On top of a robot, one part must join a camera mast and a lidar to the frame and close the roof's opening against rain. From the mast's axis, x forward: the mast has four feet with M5 threads on a radius of 86 mm, at 45° to x. The lidar, 87 mm across, stands between them, with M5 threads at y ±30 and its plug in the middle. Below are four M6 spacers at (±82, ±60) and four M4 inserts in the roof at (±84, ±32). A foam frame on the roof, 192 x 154 mm outside and 5 wide, seals against the underside. Two mast cables, 4 and 3 mm thick, come up on the inner side of one rear leg, on a radius of 70. The worst load is 100 N downward, 81 mm off the axis. 100 a year.

All the neighbours meet at two parallel faces, so this is a flat plate: lasered from 5052, countersunk and powder coated.

The load is small: 8.1 N m over feet 122 mm apart is 67 N a pair, and with half of the 100 N itself the loaded pair bears 117 N. The screws set the thickness. An M6 countersink is 3.4 mm deep, so a 6 mm plate keeps 2.6 mm under the head. Flush heads are easily bedded in sealant and stay clear of the feet.

The plate is 198 x 162 mm and overhangs the foam by 3 to 4 mm, so water drips off outside the seal. Every hole lies inside the foam's frame. Feet and lidar are screwed from below through 5.5 mm holes, so their screws stay dry. An 18 mm hole passes the lidar's plug. A 16 mm hole at (-49.5, 49.5) takes a sealing grommet for the two cables.

CAD program (build123d, mm):

```python
"""Mast plate. The lidar, the mast's feet and the heads of the eight screws are bedded in sealant, and a sealing grommet closes the cables' hole, so rain passes none of its holes."""

import math
from functools import cache
from build123d import *

CLEAR = {3: 3.4, 4: 4.5, 5: 5.5, 6: 6.6, 8: 9, 10: 11}
SUNK_HEAD = 2.24
GROMMET = 16
LEG_SCREW_R = 86
LEG_WAY_R = 70
PLATE_T = 6
PLATE_SIZE = (198, 162, 26)
PLATE_SCREWS = [(x, y) for x in (-84, 84) for y in (-32, 32)]
MAST_SCREWS = [(x, y) for x in (-82, 82) for y in (-60, 60)]
LIDAR_SCREW_Y = 30
CUT = Mode.SUBTRACT


def outline(points, plane=Plane.XY, radius=0):
    with BuildSketch(plane) as sketch:
        with BuildLine():
            Polyline(*points, close=True)
        make_face()
        if radius:
            fillet(sketch.vertices(), radius)
    return sketch.sketch


@cache
def sunk(d, depth):
    """Clearance hole and countersink for an ISO 10642 screw, from z = 0 downward."""
    top, r = SUNK_HEAD * d / 2, CLEAR[d] / 2
    with BuildPart() as hole:
        revolve(outline([(0, 0), (top, 0), (r, r - top), (r, -depth), (0, -depth)], Plane.XZ), Axis.Z)
    return hole.part


def on_circle(radius, count, start=0):
    return [(radius * math.cos(a), radius * math.sin(a)) for k in range(count) for a in [math.radians(start + k * 360 / count)]]


LEG_WAY = on_circle(LEG_WAY_R, 4, 45)[1]

with BuildPart() as plate:
    with BuildSketch():
        RectangleRounded(*PLATE_SIZE)
        with Locations(*on_circle(LEG_SCREW_R, 4, 45)):
            Circle(CLEAR[5] / 2, mode=CUT)
        with GridLocations(0, 2 * LIDAR_SCREW_Y, 1, 2):
            Circle(CLEAR[5] / 2, mode=CUT)
        Circle(9, mode=CUT)  # the lidar's plug
        with Locations(LEG_WAY):
            Circle(GROMMET / 2, mode=CUT)
    extrude(amount=PLATE_T)
    with Locations(*[(x, y, PLATE_T) for x, y in MAST_SCREWS]):
        add(sunk(6, PLATE_T), mode=CUT)
    with Locations(*[(x, y, PLATE_T) for x, y in PLATE_SCREWS]):
        add(sunk(4, PLATE_T), mode=CUT)

result = plate.part
```
